The vertical ram of a handling robot is a welded box, 200 mm square outside, and this is its rear wall. Twenty a year.

Datum: the ram's lower end, on its centre line. A foot plate closes the box at 0 and a head plate at 3,570 mm. The front wall is 200 x 10 mm. The side walls are 190 x 6 with windows 260 x 120; their inner faces are 94 mm from the centre line, and they reach to the box's rear face. An air filter of 0.7 kg hangs on the outside by two M6 screws at 3,300 and 3,430 mm, 55 mm to one side. The screws reach 6 mm in.

With the ram lowered, bending in normal work is about 3.4 kN m; in a buffer stop I estimate 30 kN m. Cables run inside, so keep the inner face smooth.

As the rear flange of the box, this wall works in tension and compression when the ram bends. With 6 mm here and the windows of both side walls taken off, the section has about 32 million mm⁴. The 30 kN m of a buffer stop then gives some 110 MPa at the rear face, which S235 carries. Normal work stays near 13 MPa. More thickness would only add weight for the lift to carry.

The plate is 3,570 x 188 mm, so it fits between the side walls and can be welded from outside along both edges. It is laser cut, flat and without windows, which keeps this flange whole.

The air filter gets two M6 threads straight in the wall. Six millimetres is one screw diameter, enough for 0.7 kg, and no nut stands inside where the cables pass.

The part in CadQuery (millimetres):

```python
"""Ram back, drawn lying flat: x runs up the ram from its lower end, y = 0 is the centre line and z = 0 the outer face."""

import cadquery as cq

RAM = 200
RAM_Z = 3350
RAM_L = 3570
RAM_WALL = 6
AIR_UNIT_X, AIR_UNIT_Z = 55, 6715

AIR_UNIT_SCREWS = 130
M6 = 6  # tapped

result = (
    cq.Workplane("XY")
    .box(RAM_L, RAM - 2 * RAM_WALL, RAM_WALL, centered=(False, True, False))
    .faces(">Z")
    .workplane(origin=(AIR_UNIT_Z - RAM_Z, -AIR_UNIT_X, 0))
    .rarray(AIR_UNIT_SCREWS, 1, 2, 1)
    .hole(M6)
)
```
